Two casters bolt under each end of a tool cabinet, and this piece carries them and spreads their load into the sheet body; 4,000 are needed a year, and the same piece must fit either end. From the casters' centre line and mounting plane, the plates are 102 mm wide and 114 mm long, with holes for M8 at 67 x 92 mm, centred 168 mm either side of the middle. The cabinet's floor lies 50.8 mm above, the side panel 70.3 mm outboard, and sill and back are 456.4 mm apart, with returns at the bottom that end 56 mm inboard; a post's 1.2 mm return stands 20.5 to 21.7 mm outboard and reaches 14.8 mm in from the sill. The floor's rear edge is folded down 14.8 mm against the back. One caster may briefly carry 280 kg, with its wheel touching the floor 36 mm off the plate's centre in any direction.

The offset wheel twists the mounting with 2,750 N x 36 mm = 99 Nm, or about 740 N on each bolt over the 67 mm pitch. I use 2 mm S235 and fold a channel that joins everything around it. The inner web rises above the plate's edge to a flange under the cabinet's floor. The outer web laps the side panel. Tabs on the inner web lap sill and back.

The channel's floor runs on to 0.3 mm from sill and back, which is the root gap for a weld at each end, so the load goes straight into the corners. A 3 mm slot clears the post's return. I cut it at both ends, so that the rail also fits the other side when turned round.

The 9 mm holes take M8 bolts, with weld nuts above. It is laser cut, folded, and powder coated with the body, with the threads masked.

CAD program (OpenSCAD, mm):

```openscad
// Caster rail. The inner web carries the bottom and runs on to tabs on sill and back; the outer web laps the side.
//
// The origin is at the underside of the cabinet's floor, on the casters' centre line and midway between sill and back.
// The casters' mounting plane is at z = -50.8, and +X points outboard.

$fn = 96;
eps = 0.01;

T = 1.2; // body
THICK = 2; // the rail's own sheet
FLANGE = 16; // returns and laps for spot welds
RELIEF = 3; // flanges end this far short of a corner
PLAY = 0.6; // between cut, folded and coated pieces
WIDTH = 1067;
DEPTH = 460;
POST = 51;
SILL = 52;
FRONT = -DEPTH / 2; // outer face of the frame
BACK = DEPTH / 2 - 2 * T; // inner face of the back
INSIDE = WIDTH / 2 - T;
OPENING = WIDTH / 2 - POST;
WALL_L = BACK - FRONT - T;
CASTER_X = 462;
CASTER_Y = 168;
CASTER_PLATE = [102, 114];
CASTER_HOLES = [67, 92];
RAIL_IN = CASTER_PLATE[0] / 2 + THICK; // the rail's inner web
RAIL_L = 442; // and its length
SEAT_L = WALL_L - PLAY; // the rail's floor reaches sill, post and back, less a root gap for the weld at each end

// middle lines of the folded sheet
inner = THICK / 2 - RAIL_IN;
outer = INSIDE - CASTER_X - THICK / 2;
y = (WALL_L - THICK) / 2;
top = -THICK / 2;
floor = THICK / 2 + T - SILL;
tip = -RAIL_IN - FLANGE;
lap = -FLANGE - RELIEF;
half = THICK / 2;
r_in = THICK; // inside of the bends
r_out = 2 * THICK; // outside of the bends

// points of a quarter turn about c
function arc(c, r, from, to) = [
    for (i = [0 : $fn / 4])
        let (a = from + (to - from) * i / ($fn / 4))
        c + r * [cos(a), sin(a)]
];

// extrudes an XZ section along Y, centred
module along_y(length) {
    rotate([90, 0, 0])
        linear_extrude(length, center = true)
            children();
}

module section() {
    polygon(concat(
        [[tip, top + half]],
        arc([inner + half - r_out, top + half - r_out], r_out, 90, 0),
        arc([inner + half + r_in, floor + half + r_in], r_in, 180, 270),
        arc([outer - half - r_in, floor + half + r_in], r_in, 270, 360),
        [[outer - half, lap], [outer + half, lap]],
        arc([outer + half - r_out, floor - half + r_out], r_out, 0, -90),
        arc([inner - half + r_out, floor - half + r_out], r_out, 270, 180),
        arc([inner - half - r_in, top - half - r_in], r_in, 0, 90),
        [[tip, top - half]]
    ));
}

// plan from x0 to x1, centred on Y, with its corners at x1 rounded
module plan(x0, x1, length, r) {
    polygon(concat(
        [[x0, -length / 2]],
        arc([x1 - r, r - length / 2], r, -90, 0),
        arc([x1 - r, length / 2 - r], r, 0, 90),
        [[x0, length / 2]]
    ));
}

// the inner web's run to its end tabs
tabs_z = T - SILL + 2 * RELIEF;

module tabs() {
    translate([0, 0, tabs_z])
        linear_extrude(lap - tabs_z)
            difference() {
                plan(tip, inner + half, 2 * y + THICK, r_out);
                plan(tip - eps, inner - half, 2 * y - THICK, r_in);
            }
}

module rail() {
    difference() {
        union() {
            along_y(RAIL_L) section();
            tabs();

            // the floor runs on under the casters' plates, to its end welds
            along_y(SEAT_L)
                translate([(inner + outer) / 2, floor])
                    square([outer - inner - 3 * THICK, THICK], center = true);
        }

        // room for the post's return
        for (j = [-1, 1])
            translate([OPENING + T / 2 - CASTER_X, j * WALL_L / 2, floor])
                cube([RELIEF, 2 * FLANGE, THICK + 2 * eps], center = true);

        // holes
        for (i = [-1, 1], j = [-1, 1], k = [-1, 1])
            translate([i * CASTER_HOLES[0] / 2, j * CASTER_Y + k * CASTER_HOLES[1] / 2, -SILL])
                cylinder(d = 9, h = SILL);
    }
}

rail();
```
